- End stop for the vertical slide of a cutting torch, one at each end, for the case that a limit switch fails.
- Each is held against the slide's flat back by an M4 screw from the front, which stands out 5 mm. The two screws are 232 apart.
- Between them sits a fixed housing, 118 high. Its end faces have a 13 mm wide slot in the middle, for a rack, and solid metal on both sides, starting 1 mm behind the slide's back.
- The slide needs 100 mm of stroke and at least 2 mm of overrun at each end.
- The motor can push with 110 N when stalled.
- 600 a year.

The stop has to bridge the 13 mm slot, so it is a short bar across the slide, 20 long. That gives 3.5 mm of contact on each side. Both sides strike together, so the blow doesn't twist the bar round its single screw.

The bar's height sets the stroke. With 8 mm the slide travels 232 - 118 - 8 = 106 mm, which leaves 3 mm of overrun at each end. The same 8 mm in depth reaches 7 mm over the housing's face, so the contact is 2 x 3.5 x 7 = 49 mm² and a stalled motor presses it with only 2.2 MPa.

An 8 mm square bar in S235 therefore needs nothing but a saw cut and one M4 thread through the middle, of which the screw fills 5 mm. It is zinc plated.

The model, in CadQuery:

```python
"""Lifter stop. It lies on the face that meets the slide's back: z points away from the slide, and y runs along it."""

import cadquery as cq

LIFT_STOP = (20, 8, 8)
SCREW_D = 4  # tapped through

result = (
    cq.Workplane("XY")
    .box(*LIFT_STOP, centered=(True, True, False))
    .faces(">Z")
    .workplane()
    .hole(SCREW_D)
)
```
